Half of a flexible coupling in a model boat's propeller drive, this hub joins a 3.95 mm stainless shaft to a rubber sleeve of 5.5 mm bore and 10 mm outside diameter. The shaft has a flat 0.4 mm deep for an M3 x 4 set screw, the motor can stall at 0.055 N m in either direction, and when the boat goes astern the hub's end face bears on a bronze bush's flange, 10 mm across, with up to 1.7 N. It runs at 8,100 rpm in damp air inside the hull; 40,000 a year.

Turned from C360 brass, which cuts freely and doesn't rust. It rubs on the bronze flange only when the boat goes astern.

The body is 11 mm across and 6 mm long. Its diameter follows from the set screw: the flat lies 1.6 mm from the axis, so a 4 mm screw ends 5.6 mm out, practically flush with the 5.5 mm radius, and nothing sticks out to catch a wire. The brass gives the M3 thread 3.5 mm, seven turns. The end face is wider than the bush's flange, so astern thrust is spread over all of it.

The other end is a knurled spigot, 6.5 mm across and 5 mm long. It stretches the sleeve's 5.5 mm bore by 18 per cent, and that grip has to hold 55 / 3.25 = 17 N at stall without a clamp, which is to be tested. Around the 4 mm bore it leaves a 1.25 mm wall. A 0.5 mm chamfer starts the rubber.

CAD program (FreeCAD, mm):

```python
"""Shaft hub. The spigot is drawn smooth, without its knurl."""

import FreeCAD as App
import Part
from FreeCAD import Vector

SHAFT_HUB_D = 11
HUB_L = 6
SPIGOT_D = 6.5
SPIGOT_L = 5
SHAFT_D = 4
THREAD_D = 3


def turned(*profile):
    """A solid of revolution about z from (radius, z) corners."""
    points = [Vector(x, 0, z) for x, z in profile]
    face = Part.Face(Part.makePolygon(points + points[:1]))
    return face.revolve(Vector(0, 0, 0), Vector(0, 0, 1), 360)


d = SHAFT_HUB_D
bore_d = SHAFT_D

r, s, end = d / 2, SPIGOT_D / 2, HUB_L + SPIGOT_L
hub = turned((bore_d / 2, 0), (r - 0.3, 0), (r, 0.3), (r, HUB_L - 0.3), (r - 0.3, HUB_L), (s, HUB_L), (s, end - 0.5), (s - 0.5, end), (bore_d / 2, end))
start = Vector(min(bore_d / 2 - 0.7, 1), 0, HUB_L / 2)
hub = hub.cut(Part.makeCylinder(THREAD_D / 2, d, start, Vector(1, 0, 0)))  # M3

result = hub
Part.show(result)
```
